We need the tilting head that joins a bellows cup to its arm and feeds it with vacuum. The datum is the tilt axis, x, with x = 0 over the arm's shaft.

- The arm offers one split lug from x = 11.5 to 20.5, with a 14 H7 bore that pinches whatever lies in it. Its foot is a flat face 13 mm below the axis.
- The cup screws in on top: G1/4, 8 mm of thread below its seal, with a hexagon 17 across flats.
- A swivelling tube elbow has a G1/8 thread 6 mm long and must not press on the lug.
- Tilting the head should hardly move the tube.
- The vacuum is -60 kPa, and nothing may leak at the joint.
- The cup pulls with 27 N.
- Each tool has four; make 200 a year.

If the tube comes in along the tilt axis, tilting doesn't drag it. So the head has a hollow trunnion, 13.96 in diameter, with the elbow's G1/8 thread in its end. A 5 mm drilling runs inward from there and meets the cup port on the axis. Both passages are in one solid piece, so the joint has no seal to leak.

The trunnion ends at x = 20.8, 0.3 past the lug, and the elbow seats on it alone. Around the thread 2.1 mm of wall is left under the pinch, which is the spot to watch if someone overtightens the lug.

The back is round, R 12, and passes the foot with 1 mm to spare. The cup's seat is 14 above the axis and 18 wide, just more than the hexagon's 17 mm across flats. Its G1/4 thread is 10.5 deep.

The material is 6061-T6: the trunnion is turned, the body milled, then anodised.

The model, in CadQuery:

```python
"""Large head."""

import math
import cadquery as cq

G18 = dict(d=9.73, pitch=0.907, drill=8.8)  # G1/8, ISO 228
G14 = dict(d=13.16, pitch=1.337, drill=11.8)  # G1/4, ISO 228
FIT = 0.04
LARGE = dict(
    lug_r=12, lug_t=9,
    head_w=23, head_top=14, head_flat=18,
    trunnion=14, tube_port=G18, tube_tap=8, way=5,  # inside arm and head
    cup_port=G14, stub=9,  # inside nipple and cup
)
HEAD_EDGE = 1.2
END_PLAY = 0.3
SEAL_T = 1
TRUNNION_EDGE = 0.3


def past(thread, depth):
    """The tap goes this deep for a screw that goes in to depth, and the drill for the tap."""
    return math.ceil(2 * (depth + 1.5 * thread["pitch"])) / 2


def trunnion_end(s):
    return s["head_w"] / 2 + s["lug_t"] + END_PLAY


def head_flank(s):
    """Where the flank from the cup's seat runs into the head's round back."""
    x, y = s["head_flat"] / 2, s["head_top"]
    angle = math.atan2(y, x) - math.acos(s["lug_r"] / math.hypot(x, y))
    return s["lug_r"] * math.cos(angle), s["lug_r"] * math.sin(angle)


s = LARGE
cup_port, tube_port = s["cup_port"], s["tube_port"]
flank_x, flank_y = head_flank(s)

head = (
    cq.Workplane("YZ")
    .moveTo(flank_x, flank_y)
    .lineTo(s["head_flat"] / 2, s["head_top"])
    .lineTo(-s["head_flat"] / 2, s["head_top"])
    .lineTo(-flank_x, flank_y)
    .threePointArc((0, -s["lug_r"]), (flank_x, flank_y))
    .close()
    .extrude(s["head_w"] / 2, both=True)
    .faces("<X").edges().chamfer(HEAD_EDGE)
)
trunnion = cq.Workplane("YZ").circle((s["trunnion"] - FIT) / 2).extrude(trunnion_end(s))

result = (
    head.union(trunnion)
    .faces(">X").edges().chamfer(TRUNNION_EDGE)
    .faces(">Z").workplane(origin=(0, 0, 0))
    .cboreHole(cup_port["drill"], cup_port["d"], past(cup_port, s["stub"] - SEAL_T), s["head_top"])
    .faces(">X").workplane(origin=(0, 0, 0))
    .cboreHole(tube_port["drill"], tube_port["d"], s["tube_tap"], past(tube_port, s["tube_tap"]))
    .faces(">X").workplane(origin=(0, 0, 0))
    .hole(s["way"], trunnion_end(s))
)
```
